The propeller motor of a pusher drone hangs inside the tail, and this part fixes it to the last frame, a 3 mm plywood disc with a central hole of 45.7 mm and four M3 tee nuts, 28 mm from its centre on the diagonals. The frame's aft face is the datum. The motor is 42 mm across, has four M3 threads on a 25 mm circle, four 7 mm air openings midway between them at 13 mm radius, and a 5 mm shaft, and its face must lie 6 mm ahead of the datum. The tail is 70 mm across outside, and the turning propeller parts begin 11 mm aft. The drive gives up to 0.7 N m and at most 44 N of thrust, directed forward, and the air that has cooled the motor must get out here. One is used per aircraft, 150 a year.

Thrust points forward, so a flange on the aft side of the frame is pressed onto the wood and the screws need not carry it. From the drive they take only torque: 0.7 N m at 28 mm radius is 6 N in each of four M3.

The part is a flanged cup turned from 6061-T6.

- The flange is 66 mm across and 8 mm thick, inside the tail's 70 mm. It ends 3 mm short of the propeller parts, and its screw heads are sunk 3.5 mm.
- A 45 mm spigot centres it in the frame's hole and reaches 6 mm forward to the motor's face.
- The cup's floor is 3 mm thick and carries the motor's four screws, whose heads lie down in the 38 mm recess.
- Four 8 mm holes between those screws let out the cooling air, 200 mm² in all. At least 3 mm of metal remains round each.

Turning cuts the spigot and the motor's face true to one axis. The holes are drilled on a mill.

CAD program (CadQuery, mm):

```python
"""Motor mount."""

import cadquery as cq

MOUNT_R, MOUNT_FLANGE, MOUNT_SPIGOT, MOUNT_DEPTH, MOUNT_FLOOR, MOUNT_SCREW_R = 33, 8, 22.5, 6, 3, 28
MOTOR_CROSS = 25
VENT_R = 13
VENT_D = 8
MOUNT_COUNTERBORE = 3.5


def turned(profile):
    """A piece revolved about z from its half section of (radius, z)."""
    return cq.Workplane("XZ").polyline(profile).close().revolve(360, (0, 0, 0), (0, 1, 0))


MOUNT_PROFILE = [(6, -MOUNT_DEPTH), (MOUNT_SPIGOT - 0.5, -MOUNT_DEPTH), (MOUNT_SPIGOT, 0.5 - MOUNT_DEPTH), (MOUNT_SPIGOT, 0), (MOUNT_R, 0), (MOUNT_R, MOUNT_FLANGE - 1),
                 (MOUNT_R - 1, MOUNT_FLANGE), (19, MOUNT_FLANGE), (19, MOUNT_FLOOR - MOUNT_DEPTH), (6, MOUNT_FLOOR - MOUNT_DEPTH)]

mount = (
    turned(MOUNT_PROFILE)
    .faces(">Z").workplane(origin=(0, 0, MOUNT_FLANGE))
    .polarArray(MOUNT_SCREW_R, 45, 360, 4)
    .cboreHole(2 * 1.7, 2 * 3, MOUNT_COUNTERBORE)
    .polarArray(MOTOR_CROSS / 2, 0, 360, 4)
    .hole(2 * 1.7)
    .polarArray(VENT_R, 45, 360, 4)  # cooling air leaves here
    .hole(VENT_D)
)

result = mount
```
